The open lower end of a glass syringe barrel, Ø8 outside within 0.02 mm, needs a guard that stays on without glue and gives fingers something to hold. A finished plunger with a Ø4.67 piston and a Ø3 rod must pass through it. In the outermost station a moving tower passes 8 mm beside the barrel's axis, and at the inner stations a moving plate passes 10 mm behind it. The guard may hang at most 8 mm below the glass. It sits outside the liquid path but gets splashed with reagent. Six a pump make 2,400 a year.

Acetal gives enough to be pressed on to glass without cracking it, and splashes of water-based reagent don't swell it much. The piece is round, so it is turned from rod.

The bore is Ø7.9, 9 mm deep. On Ø8 glass it stretches by 0.1 mm, or 1.3%, which holds it without glue. A 0.3 mm chamfer leads the glass in.

A 2 mm floor covers the end of the glass. Its Ø5 hole lets the Ø4.67 piston through, so the plunger can be fitted after the collar.

Outside it is Ø13 × 11 mm: 2.5 mm of wall to grip, and 1.5 mm clear of the tower. Below is a Ø9 boss, 1.5 mm long. Floor and boss together hang 3.5 mm under the glass.

CAD program (CadQuery, mm):

```python
"""Barrel collar."""

import cadquery as cq

EDGE, LEAD_IN = 0.5, 0.3  # chamfers on outer edges and on the mouths of seats
COLLAR_D, COLLAR_L, COLLAR_EDGE, COLLAR_BOSS_D, COLLAR_BOSS_L = 13, 11, 1, 9, 1.5
COLLAR_BORE, COLLAR_FLOOR, COLLAR_HOLE = 7.9, 2, 5

COLLAR_PROFILE = [(COLLAR_BOSS_D / 2 - EDGE, -COLLAR_BOSS_L), (COLLAR_BOSS_D / 2, -COLLAR_BOSS_L + EDGE),
                  (COLLAR_BOSS_D / 2, 0), (COLLAR_D / 2 - COLLAR_EDGE, 0), (COLLAR_D / 2, COLLAR_EDGE),
                  (COLLAR_D / 2, COLLAR_L - EDGE), (COLLAR_D / 2 - EDGE, COLLAR_L)]

# the stepped bore, from its chamfered mouth down
BORE_PROFILE = [(COLLAR_BORE / 2 + LEAD_IN, COLLAR_L), (COLLAR_BORE / 2, COLLAR_L - LEAD_IN),
                (COLLAR_BORE / 2, COLLAR_FLOOR), (COLLAR_HOLE / 2, COLLAR_FLOOR),
                (COLLAR_HOLE / 2, -COLLAR_BOSS_L)]

result = (
    cq.Workplane("XZ")
    .polyline(COLLAR_PROFILE + BORE_PROFILE)
    .close()
    .revolve(360, (0, 0), (0, 1))
)
```
